A cup tray sits behind the top cross tube of an exercise machine's upright. This part carries it.

- The cross tube's rear face leans 26° forward from plumb. It is 30 mm high with 6 mm corner radii, so 18 mm of it is flat. The part is welded to the middle of that flat.
- The tray rests on a level surface 7.5 mm above the weld's centre. Two M4 screws from above hold it, 45 and 129 mm behind the face, on the machine's centre line.
- The cup begins 145 mm behind the face; stay short of it.
- A slot in the cross tube's cover, 36 mm wide, lets the part through.
- Load: a hand leaning on the cup with 200 N, 200 mm behind the face.
- Dry room, with spilt drinks. 10,000 a year.

A cantilever with a flat top suits a small rectangular tube. I choose 30 × 15 × 2 mm in S235, laid flat. The 30 mm width steadies the tray and passes the 36 mm slot. Cut at 26°, the 15 mm height becomes 16.7 mm on the cross tube, which still fits its 18 mm flat, so the cut end sits on flat metal all round. The toes of a 2 mm fillet run 1 to 2 mm onto the corner radii above and below, which fall away by less than 0.4 mm there, so the weld still closes.

The hand's load makes 200 N × 200 mm = 40 N·m at the weld. The section has about 700 mm³, so the stress is 57 MPa against 235.

The arm is 137 mm long at mid-height: 8 mm past the rear screw and 8 mm short of the cup. Both M4 threads are tapped in the top wall only; 2 mm gives nearly three turns, enough for screws that just hold the tray down. Sawing, drilling, tapping and welding are all it needs, and powder coat keeps spills off the steel.

The model, in FreeCAD:

```python
"""Tray arm: x runs forward from the machine's origin, z up from the weld's centre.

The cross tube's face stands at x = END at that height; the brief's distances run back from there.
"""

from math import cos, radians, sin, tan
import FreeCAD as App
import Part
from FreeCAD import Vector


def cosd(angle): return cos(radians(angle))


def sind(angle): return sin(radians(angle))


def tand(angle): return tan(radians(angle))


SEAM, SEAM_SLOPE = (434, 566), 9  # the upright's posts are set out from here: (x, z) in the machine, and a slope in degrees
PLATE_T = 8
POST_LEAN = 26
POST_FOOT = 154.5
POST_X = SEAM[0] + POST_FOOT * cosd(SEAM_SLOPE) - PLATE_T / 2 * sind(SEAM_SLOPE)
POST_Z = SEAM[1] + POST_FOOT * sind(SEAM_SLOPE) + PLATE_T / 2 * cosd(SEAM_SLOPE)
BOW_DEPTH = 60
TRAY_SCREWS = (826, 910)
TRAY_ARM_Z = 1418.5

W, H, WALL, R = 30, 15, 2, 3
START = 818
END = POST_X + (TRAY_ARM_Z - POST_Z) * tand(POST_LEAN) - BOW_DEPTH / 2 / cosd(POST_LEAN)


def rounded_bar(length, width, height, radius):
    bar = Part.makeBox(length, width, height, Vector(START, -width / 2, -height / 2))
    long_edges = [e for e in bar.Edges if abs(e.tangentAt(e.FirstParameter).x) > 0.9]
    return bar.makeFillet(radius, long_edges)


# a length of stock along x
length = END + H - START
outer = rounded_bar(length, W, H, R)
inner = rounded_bar(length, W - 2 * WALL, H - 2 * WALL, R - WALL)
arm = outer.cut(inner)

# the far end is bevelled to the lean of the post
profile = Part.makePolygon([
    Vector(END - H * tand(POST_LEAN), -W, -H),
    Vector(END + 2 * H, -W, -H),
    Vector(END + 2 * H, -W, H),
    Vector(END + H * tand(POST_LEAN), -W, H),
    Vector(END - H * tand(POST_LEAN), -W, -H),
])
bevel = Part.Face(profile).extrude(Vector(0, 2 * W, 0))
arm = arm.cut(bevel)

# Threads stand at their major diameter
for x in TRAY_SCREWS:
    arm = arm.cut(Part.makeCylinder(4 / 2, 6, Vector(x, 0, H / 2), Vector(0, 0, -1)))

result = arm
Part.show(result)
```
